- The job: back up the thin, leaning front of a test robot's base, where an emergency stop button sits.
- Datum: where the front sheet's inner face meets the floor.
- That face leans back 37° from the vertical. The sheet is ABS, 4 thick, and flat here.
- The underside of a ledge lies 84 above the floor. An M5 screw comes down through it, 98 behind the datum, and reaches 12 below it.
- Behind, a cable bundle begins at 121.
- A 300 N thump on the button, square to the sheet and 43 above the floor, is shared by the two nearest ribs.
- Front sheet and ribs must come out forward as one, with only the ledge screws undone.
- 120 a year, four to a robot.

The rib must join the sheet for good and leave floor and ledge freely. ABS does that: it cements to the ABS front, and a single M5 thread in the top edge holds it to the ledge.

It is a plain routed plate, 20 thick, which gives the thread room and the cement a broad edge. The front follows the 37° slope. The foot is 114 long and the top about 51, ending 7 short of the cables. The height is the full 84, so the rib stands between floor and ledge.

Half the thump is 150 N, or 120 N rearward and 90 N down. Both turn the rib about its screw so that the toe presses on the floor, which needs no fastening there. If the screw took all 120 N sideways, the 12 mm of engaged thread would bear 120 / (5 x 12) = 2 MPa. The two rear corners are rounded to 4.5.

The part in OpenSCAD (millimetres):

```openscad
// Skirt rib. x runs rearward and z up, from the robot's origin: the brief's datum lies at x = -410, z = 44. The rib's middle is at y = 0.

$fn = 96;
eps = 0.01;

PITCH = 0.8;  // M5, coarse thread
ROUTER_R = 4.5;  // the two rear corners
FLOOR_Z = 32;
FLOOR_T = 12;
FRAME_Z = FLOOR_Z + FLOOR_T;
DECK_Z = 146;
LEDGE_T = 18;
LEDGE_Z = DECK_Z - LEDGE_T;
SKIRT_T = 4;
SKIRT_FOOT = -415;
SKIRT_LEAN = 37;
SKIRT_RIB_REAR = -296;
SKIRT_SCREW_X = -312;
RIB_T = 20;

// A hole down from the origin.
module drill(d, depth) {
    translate([0, 0, -depth])
        cylinder(d = d, h = depth + eps);
}

// A blind thread; its core hole runs three pitches further.
module tap(d, depth) {
    drill(d, depth);
    drill(d - PITCH, depth + 3 * PITCH);
}

// The x of the base's leaning front at height z.
function on_skirt(z) = SKIRT_FOOT + (z - FRAME_Z) * tan(SKIRT_LEAN);

foot = on_skirt(FRAME_Z) + SKIRT_T / cos(SKIRT_LEAN);
brow = on_skirt(LEDGE_Z) + SKIRT_T / cos(SKIRT_LEAN);

module side() {
    hull() {
        polygon([
            [foot, FRAME_Z],
            [SKIRT_RIB_REAR - ROUTER_R, FRAME_Z],
            [SKIRT_RIB_REAR - ROUTER_R, LEDGE_Z],
            [brow, LEDGE_Z]
        ]);
        for (z = [FRAME_Z + ROUTER_R, LEDGE_Z - ROUTER_R])
            translate([SKIRT_RIB_REAR - ROUTER_R, z])
                circle(r = ROUTER_R);
    }
}

difference() {
    rotate([90, 0, 0])
        linear_extrude(height = RIB_T, center = true)
            side();
    translate([SKIRT_SCREW_X, 0, LEDGE_Z])
        tap(5, 14);
}
```
